This link joins a robot's upper arm to its rolling forearm. Datum: the J3 axis is z, with z = 0 midway between the cheeks; the J4 axis runs along x at y = 50.

- J3 reducer output: 54 mm, face at z = −32, eight M4 on 40 mm; shaft seal 64 x 70 x 4 on the reducer's 64 mm body, which ends at z = −34.5.
- Journal: 56 mm pilot, face at z = 40, six M3 on 65 mm, within 0.04 mm of J3.
- J4 reducer, from behind: 70 mm flange seated at x = 39, 54 mm body, eight M3 on 64 mm.
- Forearm: 78 mm round, from x = 52.8. A 5 mm stop pin at z = 34 takes 680 N.
- J3 stop pads, urethane of 90 Shore A, 5 mm thick, 60 mm along z by 12 mm, centred 51 mm from J3 at z = ±3; faces 12 mm either side of the upper arm's centreline at z = 0, leaning 1.1° toward it as z rises; screw heads 25 mm from their middle. Contact at 17° and 162°, 1.3 kN.
- Rear cover: 88 mm, three M3 on 79 mm. Hose guide: two M4 at x = −38, y = 94, z = ±18.5.
- Cables: a 10 mm bundle comes in along J3, and 7 mm of it goes on along J4. Inside the J3 hub, its clip's post takes an M3 at x = −8.5, y = 0, and an earth lug an M4 on the J3 axis.
- Zero setting: a 4 mm gauge pin, for J3 in the journal's face at x = 0, y = 32.5, for J4 in a notch of the front rim at y = 50, z = −39.
- Cheeks 90 mm apart. 200 a year.

Two crossing axes, a hollow for cables and two stop faces make a shape that would waste most of a block. At 200 a year it is sand cast in A356 round one core, then machined along J4, along J3 and on the back.

A barrel 88 mm across carries J3, and a cone from 88 to 78 mm carries J4. The barrel's wall is about 5 mm, and outer faces have 1.1° of draft. The J3 hub keeps 6 mm under the screw heads.

The journal's bore is machined true to the reducer's pilot, since both turn on one axis. The J4 reducer seats against a 13 mm thick ring at the front, which also gives the stop pin a seat 10 mm deep.

The stop lugs are slanted to meet the pads at 17° and 162°. They are 36 mm wide, so they pass between the pads' screw heads. At 162° they overlap the pads by only about 5 mm: on 36 x 5 mm, 1.3 kN is 7 MPa on average. The lugs are drafted both ways from z = 0 and the pads only one way, so they lie flat on the −z half, while on the other a gap opens to 0.7 mm at z = 18. The urethane gives about 1 mm under this load and closes it, with some 9 MPa on the flat half.

The model, in build123d:

```python
"""Elbow housing."""

import functools
import math
from typing import NamedTuple
from build123d import *

def polar(r, angle, about=(0, 0)):
    return about[0] + r * math.cos(math.radians(angle)), about[1] + r * math.sin(math.radians(angle))


def ring(pattern, start=None, about=(0, 0)):
    """The spots of (circle, number, ...); unless told otherwise they straddle the x axis."""
    circle, count = pattern[:2]
    return [polar(circle / 2, (180 / count if start is None else start) + 360 * k / count, about) for k in range(count)]


ELBOW_OFFSET = 50  # J3 to J4
SEAM = 52  # J3 to the forearm's seam, along J4
J3_RANGE = (19, 160)
OVERTRAVEL = 2  # from a software limit to its buffer
DRAFT = math.tan(math.radians(1.1))
SEAM_EDGE = 0.8
EDGE_BREAK = 0.5
STOP_PAD = (60, 12, 5)
CONE_FRONT_R = 39
CONE_REAR_R = 44
ELBOW_REAR = -50
BARREL_R, BARREL_HALF, BARREL_BLEND = 44, 40, 4
ROLL = Plane((0, ELBOW_OFFSET, 0), (0, -1, 0), (1, 0, 0))  # J4 in the elbow housing
ACROSS = Plane.ZX  # spots are (z, x), heights are y
PITCH = {2: 0.4, 2.5: 0.45, 3: 0.5, 4: 0.7, 5: 0.8, 8: 1.25, 12: 1.5}
CLEAR = {2: 2.4, 2.5: 2.9, 3: 3.4, 4: 4.5, 5: 5.5}
LEAD_IN = 0.5
PRESS = 0.02
DATUM, NOTCH_L = 4, 6  # the gauge pin that finds an axis's zero again, in a notch across the seam or a hole through both links


class Holes(NamedTuple):
    """A pattern of holes from the height mouth to the height end. kind: drill, flat (a counterbore), ream or tap."""
    spots: list
    d: float
    mouth: float
    end: float
    kind: str = "drill"
    plane: Plane = Plane.XY


class Bore(NamedTuple):
    """A stepped bore: (diameter, height of its floor) from the mouth inward, each step with a lead-in."""
    mouth: float
    steps: list
    plane: Plane = Plane.XY
    at: tuple = (0, 0)


class Rim(NamedTuple):
    """The edge of a cut face at the height z, with the metal on the side way of it. It is broken as far as it lies within a sketch."""
    sketch: Face
    z: float
    way: int
    plane: Plane = Plane.XY
    within: Face = None
    hollow: bool = False


class Reducer(NamedTuple):
    """A strain wave unit with its output bearing. Its flange seats on z = 0 and the output looks up."""
    flange: tuple  # diameter, thickness
    fixing: tuple  # circle, number, thread
    body: float
    nose: float
    output: tuple  # diameter, thickness
    driving: tuple  # circle, number, thread
    cover: tuple  # diameter, end
    shaft: tuple  # diameter, end, bore
    driven: tuple = ()  # circle, number, thread
    posts: tuple = ()  # spots of the M3 threads in the input cover
    proud: float = 2.5  # the output, beyond the housing


UNIT_20 = Reducer((90, 8), (84, 12, 3), 74, 34.5, (62, 16), (46, 8, 4), (66, -11), (31, -17, 21), (26, 6, 2.5), tuple(polar(28, angle) for angle in (70, 135, -135, -70)))
UNIT_17 = Reducer((80, 8), (74, 12, 3), 64, 20, (54, 13), (40, 8, 4), (58, -11), (31, -17, 19), (26, 6, 2.5))
UNIT_14 = Reducer((70, 7), (64, 8, 3), 54, 35.5, (45, 14), (34, 8, 3), (50, -11), (26, -17, 14), (20, 6, 2.5))
PILOT = 2  # how far an output enters its link
SEAL_SECTION, SEAL_W = 3, 4
STOP_PIN = 5


def output_bore(unit, mouth, face, *through, plane=Plane.XY):
    """Seal seat, room and pilot for a reducer's output, and any hole in their floor."""
    way = math.copysign(1, face - mouth)
    return Bore(mouth, [(unit.body + 2 * SEAL_SECTION, mouth + way * (SEAL_W + LEAD_IN)), (unit.body + 1.5, face - way * PILOT), (unit.output[0], face), *through], plane)


WALL = 5
TRAY = 52
J2_OUTPUT, J3_OUTPUT = UNIT_20.nose - TRAY, UNIT_17.nose - TRAY
HUB_WALL = 6  # under the heads of the output screws
JOURNAL_PILOT = (56, -4)
JOURNAL_FIXING = (65, 6, 3)
BOSS_D = 79
J3_BOSS = -43.5
RIB_HALF = 7
J3_LUG_HALF, J3_LUG_REAR = 18, -55  # the lugs on the elbow's barrel that meet the upper arm's J3 stop pads
J3_BORE = output_bore(UNIT_17, J3_BOSS, J3_OUTPUT)
J2_HOLES, J3_HOLES = ([Holes(ring(unit.driving), 8, face + HUB_WALL + 2, face + HUB_WALL, "flat"), Holes(ring(unit.driving), CLEAR[4], face, face + HUB_WALL + 2)]
                      for unit, face in ((UNIT_20, J2_OUTPUT), (UNIT_17, J3_OUTPUT)))
BOND_SEAT_D = 30  # bare metal for an earth lug, inside each hub
J2_EARTH, J3_EARTH = (Holes([(0, 0)], 4, face, face + HUB_WALL + 3, "tap") for face in (J2_OUTPUT, J3_OUTPUT))
J2_PROBED, J3_PROBED = (Holes([(0, -9), (0, 9)], DATUM, face, face + HUB_WALL + 2, "ream") for face in (J2_OUTPUT, J3_OUTPUT))  # reamed with the pilot; the journal's seat is bored from them
ELBOW_POST = Holes([(-8.5, 0)], 3, J3_OUTPUT, J3_OUTPUT + HUB_WALL + 3, "tap")
GUIDE_AT = (-38, 94)
GUIDE_FOOT = (16, 47, 4)
GUIDE_THREADS = Holes([(z, GUIDE_AT[0]) for z in (-18.5, 18.5)], 4, GUIDE_AT[1], GUIDE_AT[1] - 8, "tap", ACROSS)
DATUM_R = JOURNAL_FIXING[0] / 2  # the holes line up with the upper arm upright and the forearm square to it
J2_DATUM, J3_DATUM = (Holes([(0, side * DATUM_R)], DATUM, BARREL_HALF, BARREL_HALF - 4, "ream") for side in (-1, 1))
JOURNAL_SEAT = Bore(BARREL_HALF, [(JOURNAL_PILOT[0], 24)])
JOURNAL_THREADS = Holes(ring(JOURNAL_FIXING, 0), 3, BARREL_HALF, BARREL_HALF - 11, "tap")
J4_SEAT = SEAM - 13
J4_ROOM = Bore(ELBOW_REAR, [(UNIT_14.flange[0] + 1, J4_SEAT)], ROLL)
J4_BORE = Bore(SEAM, [(UNIT_14.body, J4_SEAT - 1)], ROLL)
J4_THREADS = Holes(ring(UNIT_14.fixing), 3, SEAM, J4_SEAT - 1, "tap", ROLL)
CAP_THREADS = Holes(ring((79, 3), 90), 3, ELBOW_REAR, ELBOW_REAR + 7, "tap", ROLL)
J4_STOP_R = 34
J4_STOP_ANGLE = -90
J4_STOP = Holes([polar(J4_STOP_R, J4_STOP_ANGLE)], STOP_PIN - PRESS, SEAM, SEAM - 10, "ream", ROLL)
CUT = Mode.SUBTRACT


def axis_of(plane, at=(0, 0)):
    return Axis(plane.from_local_coords((*at, 0)), plane.z_dir)


def half_section(profile, plane=Plane.XY, at=(0, 0)):
    """The sketch of (diameter, height) corners, to be revolved about the plane's normal."""
    return Face(Wire.make_polygon([plane.from_local_coords((at[0] + d / 2, at[1], z)) for d, z in profile]))


def outline(corners, radius=0):
    face = Face(Wire.make_polygon(corners))
    face = face if face.normal_at().Z > 0 else -face
    return face.fillet_2d(radius, face.vertices()) if radius else face


def oblong(length, width, radius=0, at=(0, 0)):
    return outline([(at[0] + a * length / 2, at[1] + b * width / 2) for a, b in ((-1, -1), (1, -1), (1, 1), (-1, 1))], radius)


def disc(d, at=(0, 0)):
    return Face(Wire.make_circle(d / 2, Plane((*at, 0))))


def sector(r0, r1, a0, a1, corner=0):
    """A piece of a ring between two angles, its outer corners rounded."""
    inner, outer = ([polar(r, angle) for angle in (a0, (a0 + a1) / 2, a1)] for r in (r0, r1))
    face = Face(Wire([Edge.make_line(inner[0], outer[0]), Edge.make_three_point_arc(*outer), Edge.make_line(outer[2], inner[2]), Edge.make_three_point_arc(*inner[::-1])]))
    return face.fillet_2d(corner, face.vertices().sort_by_distance((0, 0))[2:]) if corner else face


def pad(sketch, z0, z1, plane=Plane.XY, mode=Mode.ADD):
    """Extrudes a sketch between two heights over a plane."""
    return extrude(plane.offset(min(z0, z1)).location * sketch, abs(z1 - z0), plane.z_dir, mode=mode)


def bore_profile(bore):
    way, z, profile = math.copysign(1, bore.steps[0][1] - bore.mouth), bore.mouth, []
    for d, floor in bore.steps:
        profile += [(d + 2 * LEAD_IN, z), (d, z + way * LEAD_IN), (d, floor)]
        z = floor
    return profile


def bored(*bores):
    for bore in bores:
        revolve(half_section([(0, bore.mouth), *bore_profile(bore), (0, bore.steps[-1][1])], bore.plane, bore.at), axis_of(bore.plane, bore.at), mode=CUT)


def first_drill(holes):
    """The drill that goes first, and how much deeper than the tap or reamer it runs."""
    if holes.kind == "tap":
        return holes.d - PITCH[holes.d], 2 * PITCH[holes.d]
    return (round(holes.d - 0.22, 1), 1) if holes.kind == "ream" else (holes.d, 0)


def drilled(*patterns):
    for holes in patterns:
        way, (core, further) = math.copysign(1, holes.end - holes.mouth), first_drill(holes)
        point = 0 if holes.kind == "flat" else core / 2 * math.tan(math.radians(20))
        profile = [(0, holes.mouth), (holes.d, holes.mouth), (holes.d, holes.end), *([(core, holes.end), (core, holes.end + way * further)] if further else []), (0, holes.end + way * (further + point))]
        add([Solid.revolve(half_section(profile, holes.plane, at), 360, axis_of(holes.plane, at)) for at in holes.spots], mode=CUT)


def seam_edge(r, z, way, plane=Plane.XY):
    """Breaks the outer edge of a joint's face; the piece lies on the side way of it."""
    revolve(half_section([(2 * (r - SEAM_EDGE), z), (2 * (r + 1 + SEAM_EDGE), z), (2 * r + 1, z + way * (SEAM_EDGE + 0.5))], plane), axis_of(plane), mode=CUT)


def rim_slab(rim, sketch, wider, top, bottom):
    """A sketch, grown and drawn between two depths under the rim's face; all three count in chamfers."""
    face = Face(sketch.outer_wire().offset_2d(wider * EDGE_BREAK, Kind.INTERSECTION)) if wider else sketch
    return Solid.extrude(Pos(0, 0, rim.z + rim.way * top * EDGE_BREAK) * face, (0, 0, rim.way * (bottom - top) * EDGE_BREAK))


def broken(*rims):
    for rim in rims:
        block = rim_slab(rim, rim.sketch, *((2, -2, 2) if rim.hollow else (1, -1, 3)))
        cut = block.chamfer(3 * EDGE_BREAK, None, block.edges().group_by(Axis.Z)[0 if (rim.way > 0) != rim.hollow else -1])
        if not rim.hollow:
            cut = rim_slab(rim, rim.sketch, 2, -1, 1.5) - cut
        if rim.within:
            cut &= rim_slab(rim, rim.within, 0, -1, 3)
        add([rim.plane.location * solid for solid in cut.solids()], mode=CUT)


def datum_notch(r, angle, z, way, plane=Plane.XY):
    """A vee whose round root seats the gauge pin; its flanks leave no square edge."""
    root = polar(r - DATUM / math.sqrt(2), angle)
    notch = outline([root, *(polar(2 * DATUM, angle + turn, root) for turn in (-45, 45))])
    pad(notch.fillet_2d(DATUM / 2, notch.vertices().sort_by_distance(root)[:1]), z, z + way * NOTCH_L, plane, CUT)


def lofted(rows, ruled=True):
    """A solid through (sketch, height) rows."""
    return Solid.make_loft([Pos(0, 0, z) * sketch.outer_wire() for sketch, z in rows], ruled)


def boss(z0, z1):
    """A round boss on a joint's axis, drafted toward z1."""
    revolve(half_section([(0, z0), (BOSS_D + 4 * DRAFT * abs(z1 - z0), z0), (BOSS_D, z1), (0, z1)]), Axis.Z)


def elbow_lugs(z):
    """The bar across the barrel whose two undersides meet the J3 stop pads, which sit on a rib of the upper arm."""
    lean, rear, front = abs(z) * DRAFT, 180 + J3_RANGE[0] - OVERTRAVEL, 180 + J3_RANGE[1] + OVERTRAVEL
    under = lambda x, angle: (x, x * math.tan(math.radians(angle)) + (RIB_HALF + STOP_PAD[2] + lean) / abs(math.cos(math.radians(angle))))
    x0, x1, top = J3_LUG_REAR + lean, SEAM - SEAM_EDGE - lean, ELBOW_OFFSET - CONE_REAR_R - 2 - lean
    return outline([under(x0, rear), under(-30, rear), under(30, front), under(x1, front), (x1, 20), (ELBOW_REAR + 1 + lean, 20), (ELBOW_REAR + 1 + lean, top), (x0, top)])


def guide_pad(stock=0):
    (x, y), (length, width, _) = GUIDE_AT, GUIDE_FOOT
    rows = [(z, (width / 2 - abs(z)) * DRAFT) for z in (-width / 2, 0, width / 2)]
    return lofted([(oblong(length + 2 + 2 * lean, 14, at=(x, y - 7 + (stock + lean if stock else 0))), z) for z, lean in rows])


@functools.cache
def elbow_skin():
    lean = 2 * BARREL_HALF * DRAFT
    with BuildPart() as skin:
        revolve(half_section([(0, ELBOW_REAR), (2 * CONE_REAR_R, ELBOW_REAR), (2 * CONE_FRONT_R, SEAM), (0, SEAM)], ROLL), axis_of(ROLL))
        revolve(half_section([(0, -BARREL_HALF), (2 * BARREL_R - lean, -BARREL_HALF), (2 * BARREL_R, 0), (2 * BARREL_R - lean, BARREL_HALF), (0, BARREL_HALF)]), Axis.Z)
        fillet(skin.edges().filter_by(GeomType.BSPLINE), BARREL_BLEND)
        add(guide_pad())
        boss(5 - BARREL_HALF, J3_BOSS)
        add(lofted([(elbow_lugs(z), z) for z in (-J3_LUG_HALF, 0, J3_LUG_HALF)]))
    return skin.part


@functools.cache
def elbow_room():
    with BuildPart() as room:
        pad(disc(2 * (BARREL_R - WALL)), J3_OUTPUT + HUB_WALL + 1.5, BARREL_HALF - 8)
        fillet(room.edges().filter_by(GeomType.CIRCLE), 3)
    return room.part


def elbow_rims():
    """Round the rear face as far as the stop lug, round the journal's face as far as the cone, and at both ends of the hose guide's pad."""
    length, width = GUIDE_FOOT[0] + 2, GUIDE_FOOT[1]
    return [Rim(disc(2 * CONE_REAR_R), ELBOW_REAR, 1, ROLL, sector(CONE_REAR_R - WALL, CONE_REAR_R + WALL, 30, 330)),
            Rim(disc(2 * (BARREL_R - BARREL_HALF * DRAFT)), BARREL_HALF, -1, within=sector(BARREL_R - WALL, BARREL_R + WALL, -208, 40)),
            *(Rim(oblong(width, length, at=(0, GUIDE_AT[0])), GUIDE_AT[1], -1, ACROSS, oblong(width / 2, 2 * length, at=(side * width / 2, GUIDE_AT[0]))) for side in (-1, 1))]


with BuildPart() as elbow:
    add(elbow_skin())
    add(elbow_room(), mode=CUT)
    pad(disc(2 * BARREL_R), BARREL_HALF, CONE_REAR_R, mode=CUT)
    bored(J4_ROOM, J4_BORE, J3_BORE, JOURNAL_SEAT)
    pad(disc(BOND_SEAT_D), J3_OUTPUT + HUB_WALL, 0, mode=CUT)
    seam_edge(CONE_FRONT_R, SEAM, -1, ROLL)
    datum_notch(CONE_FRONT_R, -J4_STOP_ANGLE, SEAM, -1, ROLL)
    broken(*elbow_rims())
    drilled(*J3_HOLES, J3_EARTH, J3_PROBED, ELBOW_POST, JOURNAL_THREADS, J3_DATUM, J4_THREADS, J4_STOP, CAP_THREADS, GUIDE_THREADS)

result = elbow.part
```
